A leaf spring holds samples on the table of a scanning microscope. Design the piece that clamps this spring to the table and lets the user turn it to a new angle after loosening one screw.

Measure from the screw's axis and the table top. The screw is an M3 x 8 cap screw with a head 5.5 mm across and 3 mm high; the table's thread is 6 mm deep. The spring is 6 mm wide and 0.3 mm thick and lies flat on the table, from 15 mm behind the screw to 8 mm in front, where it bends upward. The table is round, 140 mm across, and the screw stands 62.8 mm from its middle: when the spring points there, the table ends 7.2 mm behind the screw and the spring's tail overhangs. Its foot starts 25 mm in front and pushes back with at most 5 N when a sample is under it.

The table travels under the lowered probe, which clears the table top by 9 mm. Nothing on the clip may reach that height. Two go on each platform, 20 a year.

The probe's 9 mm of clearance sets the height. The block is 6 mm high and, on the 0.3 mm spring, reaches 6.3 mm. The screw's head is sunk 3 mm, flush with the top; standing on the block, it would reach 9.3 mm and hit the probe.

The 3 mm left under the head carry the clamping force. The screw then enters the table by 8 - 3 - 0.3 = 4.7 mm, inside its 6 mm thread.

The block is 22 mm long and sits off centre. Its nose ends 7 mm in front of the screw, short of the spring's bend, which stays free to flex. Its tail reaches 15 mm back and keeps the block from tipping: where the whole tail rests on the table, 5 N at the foot pulls the screw with only 5 x (25 + 15) / 15 = 13 N. With the spring pointing to the table's middle, the block bears on the table's edge instead, and the pull is 5 x (25 + 7.2) / 7.2 = 22 N, still little for an M3 screw.

At 10 mm wide it covers the spring and gives fingers a grip for turning. It is milled from aluminium in two holdings, which is light and quick at 20 a year. Corners are rounded to 1.5 mm.

The model, in CadQuery:

```python
"""Clip block. The origin is on the screw's axis, at the block's underside: 0.3 mm above the table top."""

import cadquery as cq

CLEAR = {2.5: 2.9, 3: 3.4, 4: 4.5, 5: 5.5, 6: 6.6, 12: 14}
COUNTERBORE = {3: (6.5, 4.5), 4: (8, 4.5), 6: (11, 6.5)}
CLIP_BLOCK = (22, 10, 6)
CLIP_NOSE = 7
CLIP_SINK = 3

result = (
    cq.Workplane("XY")
    .center(CLIP_NOSE - CLIP_BLOCK[0] / 2, 0)
    .box(*CLIP_BLOCK, centered=(True, True, False))
    .edges("|Z")
    .fillet(1.5)
    .faces(">Z")
    .workplane(origin=(0, 0, 0))
    .cboreHole(CLEAR[3], COUNTERBORE[3][0], CLIP_SINK)
)
```
